- Holds a lithium battery between the side plates of a prosthetic shin, and carries the circuit board behind it.
- Datum: the plates' rear edges, and the centre of four M2.5 threads in them at 44 x 56 mm. Between the upper and lower threads the edges are cut back 9 mm, over a length of 50 mm.
- Gap between plates: 38 mm. A spring tube crosses 22 mm ahead of the datum.
- Battery: 34 x 51.5 x 20 mm, its middle 5.2 mm above the centre. Three leads leave at its lower end, through a tapered rubber grommet 14.2 mm wide at the board and 15.1 mm deep, which the board squeezes into place.
- Board: 51 x 66 mm, on the same screws. It presses the cells through a 2.5 mm foam pad.
- A stretched rubber cover grips round the board and whatever lies under it.
- O-rings, 3 x 1 mm, seal the screws.
- Splashes, knocks in walking, and a possible cell fault.
- Needed: 1,500 a year.

A cell fault must not set the leg alight, so this is a tray in flame-rated PC-ABS, injection-moulded. Such plastic goes out once a small flame is gone, but a burning cell melts through 1.3 mm of it. The tray alone therefore doesn't meet this need: the pack must have its own protection circuit and have passed IEC 62133-2, and a cell must be made to fail in a finished leg before any is sold.

The tray is 37.8 mm wide and reaches 20.9 mm forward, which leaves 0.1 mm at each plate and 1.1 mm to the spring tube. Walls and floor are 1.3 mm. The tray's sides draft by 0.55°, and at the floor the cells still have about 0.4 mm a side.

A 2.2 mm flange with the board's own outline lies on the plates at its four corners. It gives the rubber cover one even edge to grip. The pocket leaves 1.8 mm over the cells, so the 2.5 mm pad is squeezed and holds them still.

Two ribs support the battery's lower end and keep room below it for the leads, which leave through a tapered notch 14 mm wide. Round each screw hole a seat 0.75 mm deep squeezes the 1 mm O-ring against the plate by a quarter.

CAD program (CadQuery, mm):

```python
"""Cell carrier. z = 0 is the flange's rear face, where the board lies, 2.2 behind the plates' rear edges; z points backward and y up.
CHEEK_BACK, TRAY_FLOOR, CELL_Z and BOARD_Z are measured from the knee's axis."""

import math
import cadquery as cq

CLEAR = {2.5: 2.9, 3: 3.4, 4: 4.5, 5: 5.5, 6: 6.6}
RING_CORD = 1
RING_SEAT = 0.75
CHEEK_IN = 19
CHEEK_OUT = 25
CHEEK_BACK = -14
CELL_L = 51.5
CELL_W = 34
CELL_Z = -83.8
TRAY_FLOOR, TRAY_WALL, TRAY_W, TRAY_L, TRAY_FLANGE, TRAY_NOTCH, DRAFT = 6.9, 1.3, 37.8, 65, 2.2, 14, 0.55
NOTCH_DEEP = 15
NOTCH_DRAFT = 3
SCREW_RING_D = 3
BOARD_W = 51
BOARD_L = 66
BOARD_R = 2
BOARD_Z = -89
BOARD_SCREW_X = (CHEEK_IN + CHEEK_OUT) / 2
BOARD_SCREW_Y = 28
BOARD_SCREWS = [(i * BOARD_SCREW_X, j * BOARD_SCREW_Y) for i in (-1, 1) for j in (-1, 1)]


def rounded(width, length, radius):
    return cq.Sketch().rect(width, length).vertices().fillet(radius)


TRAY_DEEP = TRAY_FLOOR - CHEEK_BACK


def tray_room():
    """The cells' pocket, from the floor up to the board."""
    room = (
        cq.Workplane("XY")
        .placeSketch(rounded(TRAY_W - 2 * TRAY_WALL, TRAY_L - 2 * TRAY_WALL, 1))
        .extrude(TRAY_WALL - TRAY_DEEP - TRAY_FLANGE, taper=DRAFT)
    )
    # two ribs that the cells stand on
    rib_y = CELL_Z - BOARD_Z - CELL_L / 2 - 0.3 - 12 / 2
    ribs = (
        cq.Workplane("XY")
        .workplane(offset=-TRAY_DEEP - TRAY_FLANGE)
        .pushPoints([(-(CELL_W - 10) / 2, rib_y), ((CELL_W - 10) / 2, rib_y)])
        .rect(1.4, 12)
        .extrude(TRAY_DEEP - 2, taper=DRAFT)
    )
    return room.cut(ribs)


def tray_body():
    flange = cq.Workplane("XY").placeSketch(rounded(BOARD_W, BOARD_L, BOARD_R)).extrude(-TRAY_FLANGE)
    tray = (
        cq.Workplane("XY")
        .workplane(offset=-TRAY_FLANGE)
        .placeSketch(rounded(TRAY_W, TRAY_L, TRAY_WALL + 1))
        .extrude(-TRAY_DEEP, taper=DRAFT)
    )
    return flange.union(tray)


def tray_screw_holes():
    return cq.Workplane("XY").pushPoints(BOARD_SCREWS).circle(CLEAR[2.5] / 2).extrude(-TRAY_FLANGE)


def tray_notch():
    """The notch that the cells' leads leave by."""
    narrowing = 2 * NOTCH_DEEP * math.tan(math.radians(NOTCH_DRAFT))
    return (
        cq.Workplane("XY", origin=(0, -TRAY_L / 2, 0))
        .rect(TRAY_NOTCH, 8)
        .workplane(offset=-NOTCH_DEEP)
        .rect(TRAY_NOTCH - narrowing, 8 - narrowing)
        .loft(ruled=True)
    )


def tray_ring_seats():
    return (
        cq.Workplane("XY")
        .workplane(offset=RING_SEAT - TRAY_FLANGE)
        .pushPoints(BOARD_SCREWS)
        .circle(SCREW_RING_D / 2 + RING_CORD)
        .extrude(-RING_SEAT, taper=-1)
    )


result = (
    tray_body()
    .cut(tray_room())
    .cut(tray_screw_holes())
    .cut(tray_notch())
    .cut(tray_ring_seats())
)
```
